At the top of a lifting column's fixed sleeve, this part carries a removable head that holds the column's wiper. Measured down from the joint face between the two, the sleeve ends at 4 mm; it is a tube of 100 mm outside and 90 mm inside. The head is 128 mm across and has a pilot of 92.5 mm, 3.5 mm long, which needs about 0.7 mm of freedom all round while the wiper finds its centre. Four M6 screws on a 112 mm circle hold the head. The joint face must be square to the sleeve, although heat from fabrication may distort it. When the arm is fully down, about 1.7 kN rests on the head. Yearly need: 20.

The flange has to be square only once it is on the sleeve, so it is turned from S355 hollow bar with spare height, welded on, then faced and tapped.

Finished, it is 12 mm thick and 128 mm across, flush with the head. The lower 8 mm is bored 100.4 mm to slip over the sleeve. Above that a 94 mm opening leaves a lip 4 mm thick, which sits on the sleeve's end and sets the height without a jig. The same opening gives the head's pilot 0.75 mm all round.

The M6 threads run right through, so they drain and can be tapped in one pass. On the 112 mm circle they keep 2.8 mm of metal to the 100.4 mm bore and 5 mm to the rim. The resting load goes straight down through the lip into the tube.

The model, in CadQuery:

```python
"""Sleeve flange. z = 0 is its underside, and the finished joint face is at z = 12. Stock is what is faced off its top after welding."""

from math import cos, radians, sin
import cadquery as cq


def on_circle(d, count, first=0):
    return [(d / 2 * cos(radians(first + k * 360 / count)), d / 2 * sin(radians(first + k * 360 / count))) for k in range(count)]


WELD_GAP = 0.4
LEAD = 0.8  # lead-in chamfer
SLEEVE_D = 100
HEAD_D, HEAD_ZS = 128, (770, 782, 821)  # under the sleeve flange, the joint face, the top
FLANGE_SEAT = 8
REGISTER_D = 94
HEAD_M = 6
HEAD_PCD = 112
HEAD_SCREWS = 4
HEAD_HOLES = on_circle(HEAD_PCD, HEAD_SCREWS, 45)
SLEEVE_FLANGE_T = HEAD_ZS[1] - HEAD_ZS[0]

stock = 0

top = SLEEVE_FLANGE_T + stock
flange = (
    cq.Workplane("XY")
    .circle(HEAD_D / 2)
    .extrude(top)
    .faces("<Z").edges().chamfer(LEAD)
    # register bore, and the sleeve's seat from below
    .faces(">Z").workplane(origin=(0, 0, 0)).hole(REGISTER_D)
    .faces("<Z").workplane(origin=(0, 0, 0)).circle((SLEEVE_D + WELD_GAP) / 2).cutBlind(-FLANGE_SEAT)
    .faces(">Z").edges(cq.selectors.RadiusNthSelector(0)).chamfer(0.5 + stock)
    .faces("<Z").edges(cq.selectors.RadiusNthSelector(0)).chamfer(0.5)
    # head screws
    .faces(">Z").workplane(origin=(0, 0, 0)).pushPoints(HEAD_HOLES).hole(HEAD_M)
)

result = flange
```
